Design the housing of an electric slide table; 3,000 a year. Datum: x from its front face, y from the table's centre line, z from the mounting face.

- Station bolts at x = 17, 61, 105, 149, y = 0: M5 from above or M6 from below. 4 mm pins at x = 17 and 105, y = 40.
- Guide block, 28.4 × 62 mm, seated at z = 36.5 about x = 39; two M5 screws from below, 22 mm apart. It passes on 43 N m of pitch. A 5.5 mm guide cover closes each of its ends, 0.2 mm above the seat; moulding leaves a gate stub under each, at x = 3.1, y = -7.5 and x = 74.9, y = 7.5.
- Screw axis y = -12, z = 24.5, with a 14 mm rod. Two bearings, 19 × 6 mm, start at x = 161.5; an M21 × 1 ring 7.5 mm long clamps them. Thrust 83 N.
- Motor, 28 mm square and 65 mm long, axis y = 22.5, z = 18.5, flange at x = 177.5, on a 1.5 mm plate with three M3 screws. It drives the screw by a belt behind the rear face; the pulleys' hubs start at x = 179.9. To fit and tighten the belt, motor and plate slide 1 mm towards the screw and 0.5 mm away.
- Two 5 mm leads run back at y = 41, z = 15 and 20.
- The table slides over at z = 37.5. Width at most 80 mm.

Covers screw to both ends.

Motor room, lead channel and rod bore all run lengthwise, so one extruded section in 6063-T6 forms them, and milling adds only seats and holes. 3,000 bodies of 181 mm use 543 m a year, enough for a die. Anodising protects the faces.

The motor room is 31 × 30 mm, with a 7.2 × 11.4 mm channel opening off it. A further hollow under the rod bore saves metal. The web between rod bore and motor room is 11 mm at its narrowest and takes all the vertical bolts; a 5.5 mm screw hole leaves 1.75 mm to the rod bore.

The height of 37 mm clears the table by 0.5 mm. The guide's seat is 0.06 mm wider than the block, which is pushed against one flank. At the rear, the M21 thread's 20 mm core lets the 19 mm bearings pass. A 3.5 mm pocket sinks the motor plate.

The mounting holes are 5.3 mm, to pass M5. The M6 threads cut in them keep about 65% of their height.

CAD program (CadQuery, mm):

```python
"""Body."""

import math
import cadquery as cq

PITCH = {2: 0.4, 2.5: 0.45, 3: 0.5, 4: 0.7, 5: 0.8, 6: 1}  # ISO 261 coarse threads
CLEARANCE = {2: 2.2, 2.5: 2.9, 3: 3.4, 4: 4.5, 5: 5.5}
EDGE = 0.3  # broken edges and lead-ins
BODY_X, BODY_L, BODY_H, NEAR, FAR = 13, 181, 37, -25, 47.5
CORNER = [(5, 0), (3.6, 0.9), (2.8, 3.3), (1, 3.7), (0, 4.9)]  # in from the side, in from top or underside
PANEL_DEPTH, PANEL_RAMP = 0.4, 0.5
SIDE_PANEL, TOP_PANEL = (7.5, 29.5), (24, 39.5)
FOOT_PANELS = [(-14.5, -7.5), (7.5, 36)]
MOTOR_ROOM = [(6.5, 3.5, 2), (37.5, 3.5, 2), (37.5, 11.8, 1), (44.7, 11.8, 1.5), (44.7, 23.2, 1.5), (37.5, 23.2, 1), (37.5, 33.5, 2), (6.5, 33.5, 2)]  # with the cable channel
LIGHT_ROOM = [(-17, 3.5, 2), (-6.8, 3.5, 2), (-6.8, 12.2, 2), (-17, 12.2, 2)]
SCREW_Y, SCREW_Z, ROD_BORE = -12, 24.5, 15
HOLE_PITCH = 44
MOUNT_X = [30 + k * HOLE_PITCH for k in range(4)]
MOUNT_THREAD, MOUNT_DEPTH, MOUNT_BORE = 6, 12, 5.3  # M6 from below, cut in the ISO 273 fine clearance hole for M5 from above
ACCESS_D, MOUNT_SEAT_Z = 9.5, 30.5  # counterbore for M5
FOOT_DOWEL, FOOT_DOWEL_Y, FOOT_DOWEL_DEPTH = 4, 40, 4  # 4 H9 for ISO 2338 pins
SLOT_PLAY = 1  # a dowel slot is so much longer than wide
FRONT_SCREWS = [(-20.5, 8.5), (43, 8.5), (43, 28.5)]
REAR_SCREWS = [FRONT_SCREWS[0], FRONT_SCREWS[2]]
COVER_TAP, PLATE_TAP = (2.5, 7.5, 9), (3, 6, 8)  # thread, its depth, depth drilled
BLOCK_MID = (MOUNT_X[0] + MOUNT_X[1]) / 2
BLOCK_L = 62
BLOCK_W = 28.4
SEAT_Z = 36.5
SEAT_W = BLOCK_W + 0.06  # the block is pushed against the near flank while its screws are tightened
BLOCK_SCREW_X, BLOCK_SCREW_SEAT = (-11, 11), 12.5
CAP_T = 5.5
CAP_GATE_X, CAP_GATE, GATE_RELIEF = 7.5, (2, 1.2), (4, 0.5)  # the cover's gate, and the recess under it in the body's seat
GATE_RELIEFS = [(BLOCK_MID + way * (BLOCK_L / 2 + CAP_T - CAP_GATE[1] / 2), way * CAP_GATE_X) for way in (-1, 1)]
BEARING_OD = 19
BEARING_W = 6
STOPPER_THREAD = 21
STOPPER_L = 7.5
STOPPER_TAP = (5, 6.5)  # depth of its thread in the body, and of the core bore through which the bearings pass
FINE = 1  # pitch of the M21 thread
BEARING_SEAT = STOPPER_L + 2 * BEARING_W
PLATE_SUNK = 3.5  # it lies in a pocket of the body, which leaves the pulleys room for their hubs
PLATE_POCKET = [(0.3, 3.2, 3), (44, 3.2, 3), (44, 20, 3), (38, 20), (38, 33.8, 3), (0.3, 33.8, 3)]
PLATE_SCREWS = [(3.5, 8.5), (3.5, 21.8), (40.5, 8.5)]  # the second is reached between the belt's spans


def outline(points):
    """A sketch through (u, v) corners, anticlockwise; a third number rounds that corner."""
    face = cq.Sketch().polygon([p[:2] for p in points + points[:1]])
    for u, v, radius in (p for p in points if len(p) == 3):
        face = face.reset().vertices(cq.selectors.NearestToPointSelector((u, v, 0))).fillet(radius)
    return face.reset()


def turned(profile):
    """A solid of revolution from (radius, z) corners."""
    return cq.Workplane("XZ").polyline(profile).close().revolve(360, (0, 0, 0), (0, 1, 0))


def tapped(d, depth, drilled):
    """The room of a countersunk blind thread, down from z = 0."""
    core = (d - PITCH[d]) / 2
    return turned([(0, 0), (d / 2 + 0.2, 0), (d / 2, -0.2), (d / 2, -depth), (core, -depth), (core, -drilled), (0, -drilled - core * math.tan(math.radians(20)))])


def bored(d, depth, edge=EDGE):
    """The room of a flat-bottomed hole with a lead-in, down from z = 0."""
    return turned([(0, 0), (d / 2 + edge, 0), (d / 2, -edge), (d / 2, -depth), (0, -depth)])


def placed(room, workplane, points):
    """Copies of a room at points of a workplane, sunk against its normal."""
    solid = room.val()
    return workplane.pushPoints(points).eachpoint(lambda loc: solid.moved(loc), True)


def stepped(corner=CORNER):
    """The four stepped corners of the body's section, anticlockwise from the far foot."""
    return ([(FAR - u, v) for u, v in corner], [(FAR - u, BODY_H - v) for u, v in reversed(corner)],
            [(NEAR + u, BODY_H - v) for u, v in corner], [(NEAR + u, v) for u, v in reversed(corner)])


def body_section():
    def panel(a, b):
        ramp = math.copysign(PANEL_RAMP, b - a)
        return [(a, 0), (a + ramp, PANEL_DEPTH), (b - ramp, PANEL_DEPTH), (b, 0)]

    far_foot, far_top, near_top, near_foot = [[(*p, 0.8) for p in corner] for corner in stepped()]
    return (far_foot + [(FAR - d, z) for z, d in panel(*SIDE_PANEL)] + far_top + [(y, BODY_H - d) for y, d in panel(*TOP_PANEL[::-1])]
            + near_top + [(NEAR + d, z) for z, d in panel(*SIDE_PANEL[::-1])] + near_foot + [p for span in FOOT_PANELS for p in panel(*span)])


seat = cq.Workplane("XY", origin=(0, 0, SEAT_Z))
underside = cq.Workplane("YX")  # takes (y, x)
front = cq.Workplane("ZY")  # takes (z, y)
rear = cq.Workplane("YZ", origin=(BODY_L, 0, 0))

body = cq.Workplane("YZ").placeSketch(outline(body_section())).extrude(BODY_L)
for room in (MOTOR_ROOM, LIGHT_ROOM):
    body = body.cut(cq.Workplane("YZ").placeSketch(outline(room)).extrude(BODY_L))
body = body.cut(cq.Workplane("YZ").center(SCREW_Y, SCREW_Z).circle(ROD_BORE / 2).extrude(BODY_L))

# the guide block's seat
body = body.cut(seat.center(BODY_L / 2, 0).box(BODY_L, SEAT_W, 1, centered=(True, True, False)))
# room for the gate stubs of the guide covers
body = body.cut(seat.pushPoints([(x - BODY_X, y) for x, y in GATE_RELIEFS]).circle(GATE_RELIEF[0] / 2).extrude(-GATE_RELIEF[1]))

mounts = [x - BODY_X for x in MOUNT_X]
for room in (bored(ACCESS_D, SEAT_Z - MOUNT_SEAT_Z), bored(MOUNT_BORE, SEAT_Z)):
    body = body.cut(placed(room, seat, [(x, 0) for x in mounts]))
body = body.cut(placed(bored(MOUNT_THREAD, MOUNT_DEPTH, 0.2), underside, [(0, x) for x in mounts]))
for room in (bored(ACCESS_D, BLOCK_SCREW_SEAT), bored(CLEARANCE[5], BODY_H)):
    body = body.cut(placed(room, underside, [(0, BLOCK_MID + x - BODY_X) for x in BLOCK_SCREW_X]))

body = body.cut(cq.Workplane("XY").center(mounts[0], FOOT_DOWEL_Y).circle(FOOT_DOWEL / 2).extrude(FOOT_DOWEL_DEPTH))
body = body.cut(cq.Workplane("XY").center(mounts[2], FOOT_DOWEL_Y).slot2D(SLOT_PLAY + FOOT_DOWEL, FOOT_DOWEL).extrude(FOOT_DOWEL_DEPTH))

for room in (bored(STOPPER_THREAD, STOPPER_TAP[0]), bored(STOPPER_THREAD - FINE, STOPPER_TAP[1])):
    body = body.cut(placed(room, rear, [(SCREW_Y, SCREW_Z)]))
body = body.cut(placed(bored(BEARING_OD, BEARING_SEAT - STOPPER_TAP[1], EDGE + 0.1), rear.workplane(offset=-STOPPER_TAP[1], origin=(BODY_L, 0, 0)), [(SCREW_Y, SCREW_Z)]))

body = body.cut(rear.placeSketch(outline(PLATE_POCKET)).extrude(-PLATE_SUNK))
body = body.cut(placed(tapped(*COVER_TAP), front, [(z, y) for y, z in FRONT_SCREWS]))
body = body.cut(placed(tapped(*COVER_TAP), rear, REAR_SCREWS))
body = body.cut(placed(tapped(*PLATE_TAP), cq.Workplane("YZ", origin=(BODY_L - PLATE_SUNK, 0, 0)), PLATE_SCREWS))

result = body
```
